This is the magnet body of a power-off brake. It must pull an armature across 0.15 mm against six springs, 134 N in all. Depths are in mm from the pole face; 0° is horizontal.

- Coil: 28.7 to 40.3 across, 13.5 long, potted in with 1.5 above it. Its two leads leave sideways at 180°, depth 13, needing 3.8 across with their resin.
- Springs: 4 across, 10.15 long as fitted, the armature being 0.15 off; 21.5 circle, every 60° from 30°.
- Spacers: spigots 3.95 across and 1.5 long, on a 47 circle at ±60° and 180°. M2.5 screws through them reach depth 6.05.
- Motor bracket: recess 53 across and 2 deep, its floor at 19. Three M3 screws with heads on the pole face pass through on the 47 circle at 0° and ±120°.
- An 8 shaft passes through.

Dry, indoors. 5,000 a year.

Flux has to run through the whole body, so it is one piece of low-carbon free-cutting steel, turned, drilled and zinc plated. It is 52.9 mm across and 19 mm long, and its back end sits in the bracket's recess.

The coil's groove runs from 28.5 to 40.5 mm across and is 15 mm deep. That leaves a 4 mm back, with π × 28.5 × 4 = 358 mm² for the flux where it leaves the inner pole. The inner pole face has about 355 mm² after its spring pockets and chamfer, so the back is no marked bottleneck. The 15 mm bore keeps the steel well off the shaft.

Six pockets, 4.4 mm across and 10 mm deep, hold the springs. The spacers get 4 mm seats, 2 mm deep, with M2.5 threads to 7 mm. One of these lies in line with the lead outlet, and its drilled hole ends over 2 mm short of it.

The model, in CadQuery:

```python
"""Brake body. z = 0 is the pole face; the back stands on the motor."""

import math
import cadquery as cq

GEARHEAD_L = 35
FRONT_L = 11
STACK_L = 32
REAR_L = 13.7
COVER_GAP = 0.3
MOTOR_AT = GEARHEAD_L
STACK_AT = MOTOR_AT + FRONT_L
REAR_AT = STACK_AT + STACK_L
COVER_AT = REAR_AT + REAR_L + COVER_GAP
CLEAR = {2.5: 2.9, 3: 3.4, 4: 4.5}
PITCH = {2.5: 0.45, 3: 0.5, 4: 0.7, 5: 0.8}
COVER_LAP = 3.5
BRAKE_D = 53
BRAKE_L = 19
BRAKE_BORE = 15
BRAKE_PCD = 47
BRAKE_SINK = 2
BRAKE_PLAY = 0.1
GROOVE_ID = 28.5
GROOVE_OD = 40.5
GROOVE_DEPTH = 15
GUIDE_ANGLE = 60
GUIDE_SEAT = 4
GUIDE_SEAT_DEPTH = 2
GUIDE_THREAD = 7
SPRINGS, SPRING_PCD, SPRING_POCKET, SPRING_DEPTH = 6, 21.5, 4.4, 10
OUTLET_D = 3.8
BRAKE_AT = COVER_AT + COVER_LAP - BRAKE_SINK
POLE_AT = BRAKE_AT + BRAKE_L
GROMMET_AT = 99.5


def polar(r, angle):
    return r * math.cos(math.radians(angle)), r * math.sin(math.radians(angle))


def circle_of(pcd, count, start=0):
    return [polar(pcd / 2, start + 360 * k / count) for k in range(count)]


def slope(angle):
    return math.tan(math.radians(angle))


BRAKE_HOLES = circle_of(BRAKE_PCD, 3)
GUIDE_HOLES = circle_of(BRAKE_PCD, 3, GUIDE_ANGLE)
SPRING_HOLES = circle_of(SPRING_PCD, SPRINGS, 30)


def section(*points):
    """Half a lengthwise section through (diameter, z) points, to be revolved."""
    return cq.Workplane("XZ").polyline([(d / 2, z) for d, z in points]).close()


def wall(d, z0, z1, front, rear):
    """A diameter from z0 to z1 with chamfered ends; a bore's chamfers are negative."""
    return [(d - 2 * front, z0), (d, z0 + abs(front)), (d, z1 - abs(rear)), (d - 2 * rear, z1)]


def drill_depth(size, depth):
    """How deep the full drill goes under a blind thread."""
    return depth + 3 * PITCH[size]


def tapped(size, depth):
    """A tapped hole that goes down from z = 0, with the drill's point."""
    core, deep = size - PITCH[size], drill_depth(size, depth)
    end = [(core, -depth), (core, -deep), (0, -deep - core / 2 / slope(70))]
    return section((0, 0), (size, 0), (size, -depth), *end).revolve(360, (0, 0, 0), (0, 1, 0))


BRAKE_OUTSIDE, BRAKE_INSIDE = wall(BRAKE_D - BRAKE_PLAY, 0, BRAKE_L, 0.3, 0.5), wall(BRAKE_BORE, 0, BRAKE_L, -0.3, -0.3)
OUTLET_DEPTH = POLE_AT - GROMMET_AT

body = (
    section(*BRAKE_OUTSIDE, *BRAKE_INSIDE[::-1])
    .revolve(360, (0, 0, 0), (0, 1, 0))
    .copyWorkplane(cq.Workplane("XY"))
    .circle(GROOVE_OD / 2)
    .circle(GROOVE_ID / 2)
    .cutBlind(GROOVE_DEPTH)
    .pushPoints(SPRING_HOLES)
    .circle(SPRING_POCKET / 2)
    .cutBlind(SPRING_DEPTH)
    .pushPoints(BRAKE_HOLES)
    .circle(CLEAR[3] / 2)
    .cutBlind(BRAKE_L)
    .pushPoints(GUIDE_HOLES)
    .circle(GUIDE_SEAT / 2)
    .cutBlind(GUIDE_SEAT_DEPTH)
)

thread = tapped(2.5, GUIDE_THREAD).rotate((0, 0, 0), (1, 0, 0), 180)
for x, y in GUIDE_HOLES:
    body = body.cut(thread.translate((x, y, 0)))

outlet = (
    cq.Workplane("YZ", origin=(-BRAKE_D / 2, 0, OUTLET_DEPTH))
    .circle(OUTLET_D / 2)
    .extrude((BRAKE_D - GROOVE_OD) / 2 + 1)
)

result = body.cut(outlet)
```
